- Carries four soft gripper fingers under a robot adapter and shares its air among them. 200 a year, no tooling.
- Datum: centre of the joint face, z up, mm.
- Adapter: round face, 31 across. M5 threads at (0, ±5.5) take 25 long cap screws from below, 0.5 N m. Air spigots, 4 long: 4.85 across at x = 7.5 (fingers), 3.85 at x = -7.5 (suction cup).
- Fingers: every 90°, mouth centres at radius 30, z = -23, tips 15° outward. Root: D, 20 × 20.5, flat 9.5 inward, with a soft bead 0.7 proud from 0 to 1.4 up, which seals the mouth. Collar: D, 18 × 18.5, 9 high, narrowing 0.8 a side over its top 3, squeezed 0.6 by the ceiling. Ring round it, from 2.8 to 4 up: 19.8 × 20.3.
- Each hangs on a 5.4 post at its centre, ending 20.3 up under a 7 washer, with a 4 × 1 O-ring round its top. Air enters 4.3 outward.
- Underneath: M5 cup port.
- -0.3 to 1 bar, 30 N pull per finger, wet food.

Four tilted sockets must share air through curved channels, and 200 a year pays for no mould. I have the hub laser-sintered in PA12 in one piece, cut its working holes to size and seal it with a glossy coat.

Each socket is 25 mm wide, which leaves 2.3 mm beside the finger's pocket. The ceiling stands 8.4 mm above the mouth, so a 9 mm collar is squeezed by 0.6 mm. The pocket's top 2.4 mm tapers with the collar and stops it from spreading. Above it a 9 mm well lets air flow round the post.

A square ring of 3.4 mm bore feeds four equal galleries from its corners. It runs outside the screw holes, with 2.3 mm of wall between. The screw heads sit 5.5 mm deep in the underside, and 500 N on 34.7 mm² gives 14 MPa, just inside my 15 MPa limit. They leave no room for a central cup port, so it lies 8.5 mm off the axis.

The model, in FreeCAD:

```python
"""Hub. Boss, cross and four sockets in one sintered piece, with all air channels inside."""

import math
import FreeCAD as App
import Part
from FreeCAD import Vector

finger_count = 4
finger_tilt = 15
seat_radius = 30            # the middle of a socket's mouth, from the axis ...
seat_drop = 23              # ... and under the joint face
finger_width = 20
face_x = -9.5               # the flat of the finger's root, toward the axis
face_edge = 0.8
root_top = 2.8
collar_top = 9
d_centre = 1
collar_radius, collar_back, collar_corner = 9, -8.5, 4
collar_taper = 0.8          # leads the ring on
plug_air_x = 4.3
post_bore = 5.5
lip_height = 3
lip_squeeze = 0.6           # 20 % of the lip
ring_thickness = 1.2
boss_d = 31
boss_height = 10
boss_blend = 3
notch_blend = 1.2
hub_height = 22
arm_width, arm_reach = 17, 19.5
arm_blend, arm_edge, arm_root = 3, 1.5, 1.4
socket_width = 25
socket_back, socket_front = -12.8, 13.6
socket_height = 20.3
socket_corner, socket_edge, socket_rim = 2.5, 2.4, 0.7
socket_play, lead_in = 0.2, 0.4
hub_screw_y = 5.5
head_room = 5.5             # the hub screws' heads lie sunk in the underside
passage_x = 7.5
rim_seal_bore, rim_cord = 28, 1.5
passage_cord = 1.8
seal_squeeze = 0.25         # of the cord
passage_seat_d = 9.4
air_d, air_bend = 4, 2.6
gallery_z = 13.3            # over a socket's mouth
well_d, well_top = 9, 15.5
funnel_d, funnel_height = 6.7, 1.8  # leads the post and its seal into their bore
manifold_side, manifold_d, manifold_z = 21, 3.4, -7.5  # a square ring in the boss, its corners toward the sockets
cup_x, cup_air_d = -8.5, 3  # the cup's port lies beside the hub screws' heads
m5_hole = 5.3               # 0.3 wider than the screw
counterbore_d = 9.3
spigots = ((passage_x, 5, 3), (-passage_x, air_d, 2.2))
spigot_chamfer = 0.3
spigot_room = 4.5
insert_d = 7.1
insert_hole, insert_hole_depth = 6.4, 7  # the knurl melts 0.35 into the wall
far = 100                   # beyond the whole part
finger_angles = [360 / finger_count * k for k in range(finger_count)]
lip_z = collar_top - lip_height
ceiling_z = collar_top - lip_squeeze
pocket_taper = collar_taper * (ceiling_z - lip_z) / lip_height
ring_z = root_top
rim_depth, passage_depth = rim_cord * (1 - seal_squeeze), passage_cord * (1 - seal_squeeze)
tilt = math.radians(finger_tilt)
manifold_radius = manifold_side / math.sqrt(2) - air_bend * (math.sqrt(2) - 1)
gallery_length = (seat_radius - gallery_z * math.sin(tilt) - manifold_radius) / math.cos(tilt)
gallery_rise = manifold_z + seat_drop - gallery_z * math.cos(tilt) + gallery_length * math.sin(tilt)
hub_screws = [(0, hub_screw_y), (0, -hub_screw_y)]


def unified(shape):
    """The shape with its split faces and edges joined."""
    unify = Part.ShapeUpgrade.UnifySameDomain(shape, True, True, True)
    unify.build()
    return unify.shape()


def seat(angle):
    """A socket's frame in the hub's."""
    turn = App.Placement(Vector(0, 0, 0), App.Rotation(Vector(0, 0, 1), angle))
    return turn * App.Placement(Vector(seat_radius, 0, -seat_drop), App.Rotation(Vector(0, 1, 0), -finger_tilt))


def d_outline(z, radius, back, corner, centre=d_centre):
    """A D, flat toward the gripper's axis."""
    inset = corner * (1 - math.sqrt(0.5))
    a, b, c, d, e, f, g, h, i = [Vector(x, y, z) for x, y in (
        (centre, radius),
        (back + corner, radius), (back + inset, radius - inset), (back, radius - corner),
        (back, corner - radius), (back + inset, inset - radius), (back + corner, -radius),
        (centre, -radius), (centre + radius, 0))]
    return Part.Wire([
        Part.LineSegment(a, b).toShape(),
        Part.Arc(b, c, d).toShape(),
        Part.LineSegment(d, e).toShape(),
        Part.Arc(e, f, g).toShape(),
        Part.LineSegment(g, h).toShape(),
        Part.Arc(h, i, a).toShape(),
    ])


def collar_outline(z, grow=0):
    """The finger's collar, or an outline parallel to it."""
    return d_outline(z, collar_radius + grow, collar_back - grow, collar_corner + grow)


def root_outline(z, grow=0):
    """The finger's root, or an outline parallel to it."""
    return d_outline(z, finger_width / 2 + grow, face_x - grow, face_edge + grow)


def socket_outline(back):
    return d_outline(0, socket_width / 2, back, socket_corner, socket_front - socket_width / 2)


def socket_block(back):
    """A socket's outside in its own frame, with a round top edge."""
    block = Part.Face(socket_outline(back)).extrude(Vector(0, 0, socket_height))
    return block.makeFillet(socket_edge, [e for e in block.Edges if e.CenterOfMass.z > socket_height - 0.01])


def air_way(*corners):
    """A round channel along these points, with swept bends."""
    edges = []
    start = corners[0]
    for before, corner, after in zip(corners, corners[1:], corners[2:]):
        u = (before - corner).normalize()
        v = (after - corner).normalize()
        half = u.getAngle(v) / 2
        trim = air_bend / math.tan(half)
        middle = corner + (u + v).normalize() * (air_bend / math.sin(half) - air_bend)
        edges.append(Part.LineSegment(start, corner + u * trim).toShape())
        edges.append(Part.Arc(corner + u * trim, middle, corner + v * trim).toShape())
        start = corner + v * trim
    edges.append(Part.LineSegment(start, corners[-1]).toShape())
    profile = Part.Wire([Part.Circle(corners[0], corners[1] - corners[0], air_d / 2).toShape()])
    return Part.Wire(edges).makePipeShell([profile], True, False)


def manifold():
    """The ring that feeds the four galleries. It runs outside the hub screws and the cup's channel"""
    half = manifold_side / 2
    flat = half - air_bend
    bend = flat + air_bend * math.sqrt(0.5)
    edges = []
    for angle in (45, 135, 225, 315):
        turn = App.Placement(Vector(0, 0, manifold_z), App.Rotation(Vector(0, 0, 1), angle))
        a, b, c, d = [turn.multVec(Vector(x, y, 0)) for x, y in ((half, -flat), (half, flat), (bend, bend), (flat, half))]
        edges += [Part.LineSegment(a, b).toShape(), Part.Arc(b, c, d).toShape()]
    start, end = [v.Point for v in edges[0].Vertexes]
    profile = Part.Wire([Part.Circle(start, end - start, manifold_d / 2).toShape()])
    return Part.Wire(edges).makePipeShell([profile], True, False)


def insert_room():
    """The hole of a thread insert, with a lead-in that its rim fills"""
    room = Part.makeCylinder(insert_hole / 2, insert_hole_depth)
    return room.fuse(Part.makeCone(insert_d / 2, insert_hole / 2, (insert_d - insert_hole) / 2))


def hub_quarter():
    """The socket toward +x, the shoulder that blends its top into the boss."""
    frame = seat(0)
    socket = socket_block(socket_back)
    socket = socket.makeFillet(socket_rim, [e for e in socket.Edges if e.CenterOfMass.z < 0.01])
    socket = socket.transformed(frame.toMatrix())

    arm_height = hub_height - boss_height
    cross = Part.makeBox(2 * arm_reach, arm_width, arm_height, Vector(-arm_reach, -arm_width / 2, -hub_height))
    cross = unified(cross.fuse(
        Part.makeBox(arm_width, 2 * arm_reach, arm_height, Vector(-arm_width / 2, -arm_reach, -hub_height))))
    cross = cross.makeFillet(arm_blend, [
        e for e in cross.Edges
        if max(abs(e.CenterOfMass.x), abs(e.CenterOfMass.y)) < arm_width / 2 + 0.01
        and abs(e.CenterOfMass.z + hub_height - arm_height / 2) < 0.01])
    cross = cross.makeFillet(arm_edge, [e for e in cross.Edges if e.CenterOfMass.z < -hub_height + 0.01])

    quarter = socket_block(-2 * seat_radius).transformed(frame.toMatrix())
    quarter = quarter.common(Part.makeBox(far, 2 * far, 2 * far, Vector(0, -far, -far)))
    boss = Part.makeCylinder(boss_d / 2, 2 * hub_height, Vector(0, 0, -2 * hub_height))
    quarter = unified(quarter.fuse(boss.rotated(Vector(0, 0, 0), Vector(0, 0, 1), 180)))
    quarter = quarter.makeFillet(boss_blend, [
        e for e in quarter.Edges
        if e.CenterOfMass.z > -hub_height and e.CenterOfMass.x > 1
        and all(abs(math.hypot(v.X, v.Y) - boss_d / 2) < 0.01 for v in e.Vertexes)])
    quarter = quarter.common(Part.makeBox(2 * far, 2 * far, far, Vector(-far, -far, -boss_height)))
    inner_side = Part.makeBox(far, 2 * far, 2 * far, Vector(-far, -far, -far))
    quarter = quarter.common(inner_side.transformed(frame.toMatrix()))
    quarter = unified(quarter.fuse(socket))
    quarter = unified(quarter.fuse(cross))
    # Where the arm meets the socket's flat
    to_local = frame.inverse()
    places = [(e, to_local.multVec(e.CenterOfMass)) for e in quarter.Edges if e.CenterOfMass.z < -boss_height - 1]
    quarter = quarter.makeFillet(arm_root, [
        e for e, p in places
        if abs(p.x - socket_back) < 0.01 and abs(p.y) < arm_width / 2 + 0.01 and p.z > 2 * socket_rim])
    wedge = Part.Face(Part.makePolygon([
        Vector(0, 0, -far), Vector(far, -far, -far), Vector(far, far, -far), Vector(0, 0, -far)]))
    return unified(quarter.common(wedge.extrude(Vector(0, 0, 2 * far))))


def socket_room():
    """What a socket holds, in its own frame: the finger's pocket, the post's bore and the air's way"""
    ring_room = ring_z + ring_thickness + lead_in
    room = Part.makeLoft([root_outline(-lead_in, socket_play + 2 * lead_in), root_outline(lead_in, socket_play)], True)
    parts = [
        Part.Face(root_outline(lead_in, socket_play)).extrude(Vector(0, 0, ring_room - lead_in)),
        Part.makeLoft([root_outline(ring_room, socket_play), collar_outline(lip_z)], True),
        # The collar seats in a taper of its own size, which keeps the collar's top from spreading and seals all round
        Part.makeLoft([collar_outline(lip_z), collar_outline(ceiling_z, -pocket_taper)], True),
        Part.makeCylinder(post_bore / 2, socket_height + 1),
        Part.makeCone(funnel_d / 2, post_bore / 2, funnel_height, Vector(0, 0, well_top)),
    ]
    # The air comes down from the ring and along the gallery, flows round the post in the well, and drops into the finger's air hole beside the post
    parts.append(Part.makeCylinder(well_d / 2, well_top - ceiling_z, Vector(0, 0, ceiling_z)))
    parts.append(Part.makeCylinder(air_d / 2, well_top - ceiling_z, Vector(plug_air_x, 0, ceiling_z)))
    foot = Vector(-gallery_length, 0, gallery_z)
    parts.append(air_way(Vector(0, 0, gallery_z), foot, foot + Vector(math.sin(tilt), 0, math.cos(tilt)) * gallery_rise))
    for part in parts:
        room = room.fuse(part)
    return unified(room)


def on_diagonal(p):
    return abs(abs(p.x) - abs(p.y)) < 0.01


quarter = hub_quarter()
hub = unified(quarter.fuse([quarter.rotated(Vector(0, 0, 0), Vector(0, 0, 1), angle) for angle in finger_angles[1:]]))

# The notches where neighbouring shoulders meet
middles = [(e, e.CenterOfMass) for e in hub.Edges if all(on_diagonal(v.Point) for v in e.Vertexes)]
hub = hub.makeFillet(notch_blend, [
    e for e, p in middles
    if on_diagonal(p) and math.hypot(p.x, p.y) > boss_d / 2 + 0.1 and p.z > -boss_height + 0.1])

room = socket_room()
for angle in finger_angles:
    hub = hub.cut(room.transformed(seat(angle).toMatrix()))

# The joint face: a rebate for the rim seal, two seal seats round the spigots' holes
rebate = Part.makeCylinder(boss_d / 2 + 1, rim_depth, Vector(0, 0, -rim_depth))
hub = hub.cut(rebate.cut(Part.makeCylinder(rim_seal_bore / 2, rim_depth, Vector(0, 0, -rim_depth))))
for x, hole, _ in spigots:
    hub = hub.cut(Part.makeCylinder(passage_seat_d / 2, passage_depth, Vector(x, 0, -passage_depth)))
    hub = hub.cut(Part.makeCone(hole / 2, hole / 2 + spigot_chamfer, spigot_chamfer,
                                Vector(x, 0, -passage_depth - spigot_chamfer)))
    hub = hub.cut(Part.makeCylinder(hole / 2, spigot_room - passage_depth, Vector(x, 0, -spigot_room)))

# The hub screws go in from below, between the fingers
for x, y in hub_screws:
    hub = hub.cut(Part.makeCylinder(m5_hole / 2, hub_height, Vector(x, y, -hub_height)))
    hub = hub.cut(Part.makeCylinder(counterbore_d / 2, head_room, Vector(x, y, -hub_height)))

# The fingers' channel drops into a ring that feeds four equal galleries
hub = hub.cut(manifold())
hub = hub.cut(air_way(Vector(passage_x, 0, 0), Vector(passage_x, 0, manifold_z), Vector(manifold_radius, 0, manifold_z)))

# The second channel passes through that ring to the port of the optional suction cup
hub = hub.cut(Part.makeCylinder(cup_air_d / 2, hub_height, Vector(-passage_x, 0, -hub_height)))
hub = hub.cut(insert_room().translated(Vector(cup_x, 0, -hub_height)))

result = unified(hub)
Part.show(result)
```
